This upright stands at the left front of a welded cabinet frame and helps carry a swivelling boom on the frame's top. Measured from the centre of its foot on the steel floor plate, a 40 mm square rail lies across its top at 650 mm, and another meets its inner face, centred at 377 mm. On its front face it holds the ear of a 19 inch unit, with M5 screws at 437.7 and 539.3 mm, and a 4 mm equipment plate, with M5 screws at 125 and 335 mm; all four sit 11.5 mm from the centreline toward the cabinet's middle. Thin sheet is welded to its front and rear faces. At worst it takes 2 kN down and, if no other upright helped, 480 N m of bending. It stands indoors behind a door; 150 are needed a year.

The neighbours are 40 mm rails, so a 40 × 40 mm square tube lets every joint be a square cut welded to a flat face. It is S235, which welds to the floor and rails without special care, sawn to 650 mm.

The wall is 5 mm. If the post took all 480 N m alone, the stress at a screw hole would be about 75 N/mm², well under the steel's 235. The same wall gives an M5 screw about six turns of thread, so no nuts are needed inside a closed tube.

The four holes go through the front wall only. At 11.5 mm off centre their edge reaches 14 mm, and the tube's inside is 15 mm from the centre, so they clear the side wall. The model draws the inside corner sharp, but a bought tube's is rounded by about 5 mm. The drill breaks out on that curve, through up to 7 mm of steel on one side, so the holes are finished with a light feed and tapped right through. They are drilled in a jig, because the 19 inch pitch leaves little room for error. The post is powder coated with the frame.

The model, in FreeCAD:

```python
"""Front post left."""

import FreeCAD as App
import Part
from FreeCAD import Vector

TUBE, TUBE_WALL, TUBE_R = 40, 5, 5
FLOOR_Z = 80
POST_X = 244
POST_TOP = 730
SHELF_Z = 480
RACK_X, RACK_Z = 232.5, (SHELF_Z + 37.7, SHELF_Z + 139.3)  # 19 inch rack, 4U
PLATE_SCREW_Z = (205, 415)
PY = Vector(0, 1, 0)


def drill(shape, points, way, d, depth):
    return shape.cut([Part.makeCylinder(d / 2, depth, p, way) for p in points])


def tube(length):
    """Square tube along z from 0."""
    outer = Part.makeBox(TUBE, TUBE, length, Vector(-TUBE / 2, -TUBE / 2, 0))
    corners = [e for e in outer.Edges if e.BoundBox.ZLength > length / 2]
    outer = outer.makeFillet(TUBE_R, corners)
    bore = TUBE - 2 * TUBE_WALL
    return outer.cut(Part.makeBox(bore, bore, length, Vector(-bore / 2, -bore / 2, 0)))


def post(holes):
    return drill(tube(POST_TOP - FLOOR_Z), holes, PY, 5, TUBE_WALL)


result = post([Vector(POST_X - RACK_X, -TUBE / 2, z - FLOOR_Z) for z in RACK_Z + PLATE_SCREW_Z])
Part.show(result)
```
